A cargo drone lands on two of these runners, one on each side. Measured from the runner's middle, two leg fittings with 18.1 mm bores, each 34 mm long, hold it at 66 mm fore and aft, with a 3.3 mm rivet hole on the outward side, 20.5° above level, and rubber shoes push 32 mm over its ends; the ground contact must reach at least 180 mm each way so that the aircraft stands safely on uneven ground. Coming down on a stone can put 340 N on one end, mud and rain are normal, and 2,000 are needed every year.

The fittings' bores call for an 18 mm tube, and a straight tube needs no tooling: it is sawn, and its two rivet holes are drilled in a jig.

At 418 mm long it reaches 209 mm each way. That leaves 126 mm free beyond each fitting. A stone under the end then bends it with 340 × 126 = 43 N m. With a 1.5 mm wall the section modulus is 296 mm³, so the stress is 145 MPa against a yield of 240 for 6061-T6. The runner weighs 88 g.

The rivet holes go through the outward wall only. At 20.5° above level, vertical bending stresses the tube about a third as much as at its top. Anodising protects the tube from mud and water.

CAD program (FreeCAD, mm):

```python
"""Skid. y runs along it from its middle; x points outward and 20.5° above level, through the rivet holes."""

import FreeCAD as App
import Part
from FreeCAD import Vector

RIVET_HOLE = 3.3
LEG_D = 18
LEG_WALL = 1.5
LEG_Y = 66
SKID_L = 418
X = Vector(1, 0, 0)
Y = Vector(0, 1, 0)

end = Vector(0, -SKID_L / 2, 0)
skid = Part.makeCylinder(LEG_D / 2, SKID_L, end, Y)
skid = skid.cut(Part.makeCylinder(LEG_D / 2 - LEG_WALL, SKID_L, end, Y))
for y in (-LEG_Y, LEG_Y):
    skid = skid.cut(Part.makeCylinder(RIVET_HOLE / 2, LEG_D, Vector(0, y, 0), X))

result = skid
Part.show(result)
```
